An optical unit of about 3 kg has to sit in a steel case without screws, safe from transport knocks and from the fan's vibration. You design the lower half of its bed; an upper half presses from above, with 0.5 mm of squeeze. Datum: bench, middle of the front; x right, y back, z up.

The case is 308 wide inside, but 306 between the front wall's flanges, which reach back to y 93; floor at z 7, front wall at y 76, rear wall at y 426. The unit's underside is at z 38. Its outline is a drafted casting (2°, drawing supplied) within x -145 to 92 and y 77 to 270. A lamp is screwed to its right side, machined to x 88: the flange, y 92 to 180 and with its screw heads out to x 94, hangs down to z 45; the housing, out to x 133, down to z 56.

Below it hang two 42 square motors, down to z 12, at (52, 107) and (-28, 237), and a photomultiplier socket down to z 16 at (-112, 188). Their wires run back to a board that fills z 57 upward behind y 296; under it the floor is free from x 75 to 140. A gutter lies under the unit at x -55.5 to -0.5, y 62 to 131, down to z 25. A switch stands on the floor at x -138.5, y 86 to 116. Air must get past the motors. 1,500 a year.

A shaped bed that cushions, locates and insulates suggests expanded polypropylene. It recovers after a knock and can be moulded to the casting's outline. At 1,500 a year a bead mould is worth it; cutting these pockets from sheet foam would mean many glued layers.

The block is 305.6 mm wide, from y 76.2 to 284 and from z 7 to 50. The unit sinks 12 mm into a pocket with its own outline and draft, whose shoulders hold it to the left, right and back against small knocks. Forward this block alone holds it too weakly: the pocket is open in front, where the unit's face stands 1 mm from the steel wall, and only a shoulder about 20 mm wide faces that way. That crushes at about 0.2 MPa, or 48 N, while a drop in the carton, say 30 g, makes 900 N. So the front wall's designer is asked to stick a strip of soft foam 1.5 mm thick, 20 mm wide and 70 mm high inside the wall at x 22, z 42 to 112, right beside the wall's opening for the flow cell. 900 N on its 1,400 mm² is 0.64 MPa, which presses it nearly flat, but it still keeps metal from metal. The unit's weight acts near x 0, left of this strip, so it may swing a little round it, and left of the opening the unit's edge laps the wall by up to 2 mm. A second strip of the same foam is asked for there, 6 mm wide at x -61, z 62 to 112. The other shoulders give way too in such a drop, at about 200 N to the left or right and 125 N to the back, though there the unit has 9 mm or more to go before it meets metal, with one exception: to the left, the flow cell's plate, screwed to the unit's face, meets the edge of the wall's opening after 2.5 mm. Before the mould is cut, a drop test in the carton, with the flow cell fitted and on a bed milled from block foam, must show that it is caught in time; if not, the upper half must reach further down the unit's sides. After all cut-outs, about 9,100 mm² still carries it: 30 N gives 3.3 kPa, low enough to keep creep small. The upper half's squeeze comes on top: if this block takes all of it, 0.5 mm in 31 mm at a modulus of about 2 MPa adds some 32 kPa at first. That can't sink the unit by more than the 0.5 mm, but it fades as the foam relaxes, and the grip from above with it.

Three ducts, down to z 11.5, run out at the back. They hold motors, socket and wires. The outer two let air through, but the middle one ends at y 210 and by itself would let no air past the motor at (-28, 237). So a channel, y 212 to 232 and also down to z 11.5, joins it to the left duct. It costs about 500 mm² of the carrying area. A pocket down to z 22 clears the gutter, and a corner cut right through leaves the switch on the steel floor.

To stop the block sliding back, a leg 25 mm wide runs under the board to y 424.5, 1.5 mm short of the rear wall. Walls have 1° of draft, and plan corners are rounded by 4 mm.

The part in build123d (millimetres):

```python
"""Lower foam."""

from build123d import *

WIDTH, DEPTH, HEIGHT = 345, 435, 140
HALF = WIDTH / 2
WALL, DRAFT = 2.5, 1
BUTTON_X = -138.5
SWITCH_Y = 92
SHEET = 1
CASE_Y = (75, 427)
CASE_Z = (6, HEIGHT - WALL)
FLOOR = CASE_Z[0] + SHEET
BAY_Z = (22, 120)
FOAM_X, FOAM_Y, FOAM_Z, DUCT_Z = 152.8, (76.2, 284), (50, 113), 11.5
FOAM_BACK = CASE_Y[1] - SHEET - 1.5
FOAM_LEG_X = (114, 139)
DUCTS = (((-147, -78), 70), ((-54, -2), 210), ((26, 96), 70))  # x span and front end
CHANNEL = ((-82, -50), (212, 232))  # x and y; its ends lie inside the left and the middle duct
CELL_X = -28
BODY_Z = (38, 117)
CAST_DRAFT = 2
STOCK = 1
BODY_PLAN = ((-60, 73), (92, 73), (92, 184), (4, 184), (4, 268), (-63, 270), (-145, 213), (-143, 160), (-60, 160))
GUTTER_SCREWS = ((CELL_X - 12, 126), (CELL_X + 12, 126))
PLATE_W = 55


def about(middle, size):
    return middle - size / 2, middle + size / 2


CUT = Mode.SUBTRACT


def level(z):
    return Plane.XY.offset(z)


def outline(points, r=0):
    with BuildSketch() as sketch:
        Polygon(*points, align=None)
        if r:
            fillet(sketch.vertices(), r)
    return sketch.sketch


def rect(u, v, r=0):
    (u0, u1), (v0, v1) = sorted(u), sorted(v)
    return outline([(u0, v0), (u1, v0), (u1, v1), (u0, v1)], r)


def prism(sketch, plane, depth, draft=0):
    """A sketch extruded from a plane, narrowing by the draft."""
    with BuildPart() as solid:
        extrude(sketch, abs(depth), dir=(0, 0, 1), taper=draft)
        if depth < 0:
            mirror(about=Plane.XY, mode=Mode.REPLACE)
    return plane.location * solid.part


def foam_plan(x, tail, back):
    """A block round the optical unit, and a narrower part that runs on to the rear of the case."""
    with BuildSketch() as plan:
        add([rect(x, FOAM_Y), rect(tail, (FOAM_Y[1], back))])
        fillet(plan.vertices(), 4)
    return plan.sketch


top = level(FOAM_Z[0])
with BuildPart() as foam:
    add(prism(foam_plan((-FOAM_X, FOAM_X), FOAM_LEG_X, FOAM_BACK), level(FLOOR), FOAM_Z[0] - FLOOR, DRAFT))
    add(prism(outline(BODY_PLAN, 5), level(BODY_Z[1] + STOCK), BODY_Z[0] - BODY_Z[1] - STOCK, CAST_DRAFT), mode=CUT)
    for x, y in DUCTS:  # room for motors, wires and air
        add(prism(rect(x, (y, DEPTH), 4), top, DUCT_Z - FOAM_Z[0], DRAFT), mode=CUT)
    add(prism(rect(*CHANNEL), top, DUCT_Z - FOAM_Z[0], DRAFT), mode=CUT)  # lets air past the motor in the middle duct
    add(prism(rect((-HALF, BUTTON_X + 12), (0, SWITCH_Y + 50), 4), top, -FOAM_Z[0], DRAFT), mode=CUT)
    add(prism(rect(about(CELL_X, PLATE_W + 3), (0, GUTTER_SCREWS[0][1] + 7), 4), top, BAY_Z[0] - FOAM_Z[0], DRAFT), mode=CUT)  # room for the gutter

result = foam.part
```
